- Closes a clamp round a drone's arm and presses the arm into it.
- Datum: middle of the arm's flat side. The arm is a tube 30 mm high with R6 corners, so the side is flat for 9 mm above and below the datum.
- The clamp's two fingers are 18 mm wide and span 44 mm in height. They end 0.6 mm short of the tube's side, and that gap must stay open.
- Each finger has an M3 thread, 18.5 mm above or below the datum. The screws are M3 x 10, tightened to 0.3 N m.
- Outdoors, with vibration from the rotors.
- 800 a year, and every gram counts.

Two screws pull the ends while the tube holds the middle, so the cap works as a small beam. At 0.3 N m an M3 screw pulls about 0.3 / (0.2 x 0.003) = 500 N. It acts 9.5 mm beyond the tube's flat, which makes 4.75 N m.

The plate is 18 x 47 mm, to match the clamp's width and cover its height. Two windows of 7 x 12 mm take out about a fifth of the mass and leave 11 mm of width. At 4 mm thick that section sees 162 MPa. At 3 mm it would see 288 MPa and yield, since 6061-T6 gives way near 240 MPa.

The outline, windows and two 3.4 mm holes are all flat work, so the cap is laser cut from sheet with no other forming.

The model, in build123d:

```python
"""Brace cap."""

from build123d import *

CLEAR = {3: 3.4, 4: 4.5, 5: 5.5}  # ISO 273 medium
JAW_W = 18
JAW_H = 44
JAW_SCREW = 18.5
CAP_T, CAP_WINDOW = 4, (7, 12)
CUT = Mode.SUBTRACT

with BuildPart() as cap:
    with BuildSketch():
        RectangleRounded(JAW_W, JAW_H + 3, 3)
        with GridLocations(0, CAP_WINDOW[1] + 3, 1, 2):
            RectangleRounded(*CAP_WINDOW, 2, mode=CUT)
        with GridLocations(0, 2 * JAW_SCREW, 1, 2):
            Circle(CLEAR[3] / 2, mode=CUT)
    extrude(amount=CAP_T)

result = cap.part
```
